This piece links a micro servo to the plate that carries a robot's camera, and tilts it. One is used per robot, 2,000 a year.

The datum is the tilt axis, with distances measured up towards the camera.
- Servo horn: a 7 mm hub that stands 2.9 mm proud of the horn's underside and passes through this piece. The horn's arm lies flat against it and points at the camera, with a screw hole at 10 mm.
- Camera plate: meets this piece edge-on at 29 mm. It is 2.5 mm thick, with 3 mm tabs centred 5.5 mm above and below that point and an M3 screw between them.
- Servo stall torque: 0.16 N m.
- The servo side must not bind on the hub.
- Dry classroom use.

I use 2.5 mm acrylic, laser-cut, which stays within the hub's 2.9 mm projection. A 7.3 mm bore clears the hub, and a 14 mm round end leaves 3.35 mm of wall about it.

One screw at 10 mm turns the arm with the horn. At stall it carries 0.16 N m / 10 mm = 16 N. A 2.2 mm self-tapping screw does that without a nut. Its pilot hole is 1.9 mm across, wide for this screw, because acrylic is brittle and a tight hole could crack.

From the hub the arm runs 8 mm wide, with 4 mm fillets at the junction. Two slots of 2.8 x 3.3 mm take the camera plate's tabs, with an M3 hole between. They leave 2.6 mm of acrylic on each side. The arm ends at 40 mm, which keeps 3.85 mm beyond the upper slot.

CAD program (CadQuery, mm):

```python
"""Servo arm."""

import cadquery as cq

CLEAR = {2: 2.2, 2.5: 2.7, 3: 3.2}  # clearance holes
TAPPER_PILOT = 1.9
HORN_HUB_D = 7
TILT_SCREW_R = 10
ACRYLIC_T = 2.5
TAB_PLAY = 0.3
ARM_L, ARM_W, ARM_HUB_D, LENS_UP = 40, 8, 14, 29
YOKE_TAB = (5.5, 3)

bore = HORN_HUB_D + TAB_PLAY
pilot = True

arm = cq.Workplane("XY").box(ARM_W, ARM_L, ACRYLIC_T, centered=(True, False, False))
part = (
    cq.Workplane("XY")
    .circle(ARM_HUB_D / 2)
    .extrude(ACRYLIC_T)
    .union(arm)
    .edges("|Z and >Y")
    .fillet(1)
)

# corners where the arm meets the hub
part = (
    part.edges("|Z")
    .edges(cq.selectors.BoxSelector((-ARM_W, 1, 0), (ARM_W, ARM_HUB_D / 2, ACRYLIC_T)))
    .fillet(4)
)

part = (
    part.faces(">Z")
    .workplane(origin=(0, 0, 0))
    .moveTo(0, 0)
    .hole(bore)
    .moveTo(0, LENS_UP)
    .hole(CLEAR[3])
    .pushPoints([(0, LENS_UP - YOKE_TAB[0]), (0, LENS_UP + YOKE_TAB[0])])
    .rect(ACRYLIC_T + TAB_PLAY, YOKE_TAB[1] + TAB_PLAY)
    .cutThruAll()
)
if pilot:
    part = (
        part.faces(">Z")
        .workplane(origin=(0, 0, 0))
        .moveTo(0, TILT_SCREW_R)
        .hole(TAPPER_PILOT)
    )

result = part
```
